Each pole of an 80 A residual current device has a rocking contact arm on a 3 mm pin, in a space 3.2 mm wide; a consumer unit holds four, so 200,000 are made a year. Taking that pin as the datum (x to the front, y up), the arm carries a silver-alloy tip 5 mm long, 3 mm wide and 1.2 mm thick at x = -12.4, over a fixed tip whose face is at y = -5.8, and needs an open gap of at least 4 mm when its tail rests against a stop at (6.7, 1.5). The tail is pushed up by a spring of 3.6 mm bore, 13 mm long as fitted, on a floor at (7.5, -14.5), which presses the closed tips together with about 12 N, and a copper braid lands on top from x = -9.5 forward.

The current sets the thickness. Between tip and braid the arm is 4.5 mm deep, so 3 mm copper carries 80 / 13.5 = 5.9 A/mm² over a short way; 2 mm would carry 8.9. The outline is flat, so the arm is blanked from ETP strip, then tumbled and plated with 5 µm of silver.

Soft copper is strong enough. The spring pushes with 12 × 12.4 / 7.5 = 20 N, and in the 3 mm deep tail, 2.1 mm from the spring's axis, that bends it with only 20 × 2.1 / 4.5 = 9 MPa.

The tip's seat is a flat 5.8 mm long, level with the pin. Less the tip's 1.2 mm, the open gap is 5.8 - 1.2 = 4.6 mm.

Round the 3.1 mm pin hole the arm is 8 mm deep. In front of it the underside steps up by 2 mm, which gives the spring its 13 mm. A pip there, 1.7 x 3 mm, measures 3.4 mm across its corners and centres the spring's 3.6 mm bore.

The part in CadQuery (millimetres):

```python
"""RCD arm. Its tip is pressed home with 12 N, in the live pole with 11; the 4.7 kA that the supply fuse lets through push it back with 10."""

import cadquery as cq

WALL = 1.2
SNUG = 0.05
SUNK = WALL / 2
ARM_STOP = (-6.3, 5)
ARM_SEAT = (-5.5, -1)
ARM_SHOULDER = ((-7.6, 4), (-8.6, 5.6))
ARM_TAIL = 2.3
ARM_PIP_R = 0.85
STOP_R = 1
RCD_ARM_AT, RCD_PIN_D, RCD_ARM_T, RCD_LET_IN = (-13, 2.5), 3, 3, 2
RCD_ARM_BACK, RCD_ARM_NOSE, RCD_ARM_CHIN, RCD_ARM_NAPE, RCD_ARM_BELLY = 7, (-28.7, -22), 2.5, -11, -15  # like all places here, from the pivot of the carrier that holds the arm's pin; it lies at (13, -2.5) from that pin
RCD_ARM_STEP = (-10.5, -8.5)  # from the arm's belly up to its spring's seat


def contact_arm(front):
    """Drawn about its own pin. One spring under its tail opens a gap of 4.6 and, past the touch, presses the nose on the fixed tip."""
    u, v = ARM_SEAT[0], ARM_SEAT[1] + RCD_LET_IN
    blank = (
        cq.Workplane("XY")
        .polyline([(u + ARM_TAIL, v), (u + ARM_TAIL, ARM_STOP[1] - STOP_R), *ARM_SHOULDER, *front])
        .close()
        .extrude(RCD_ARM_T / 2, both=True)
        .edges("|Z")
        .fillet(RCD_ARM_T / 4)
    )
    pip = (
        cq.Workplane("XY")
        .center(u, v + (1 - SUNK) / 2)
        .slot2D(1 + SUNK + 2 * ARM_PIP_R, 2 * ARM_PIP_R, 90)
        .extrude(RCD_ARM_T / 2, both=True)
    )
    pin_hole = cq.Workplane("XY").circle(RCD_PIN_D / 2 + SNUG).extrude(RCD_ARM_T, both=True)
    return blank.union(pip).translate((-RCD_ARM_AT[0], -RCD_ARM_AT[1], 0)).cut(pin_hole)


nose, throat = RCD_ARM_NOSE
belly = [(RCD_ARM_BELLY, ARM_SEAT[1]), (RCD_ARM_STEP[0], ARM_SEAT[1]), (RCD_ARM_STEP[1], ARM_SEAT[1] + RCD_LET_IN)]

result = contact_arm([(RCD_ARM_NAPE, RCD_ARM_BACK), (nose, RCD_ARM_BACK), (nose, RCD_ARM_CHIN), (throat, RCD_ARM_CHIN), *belly])
```
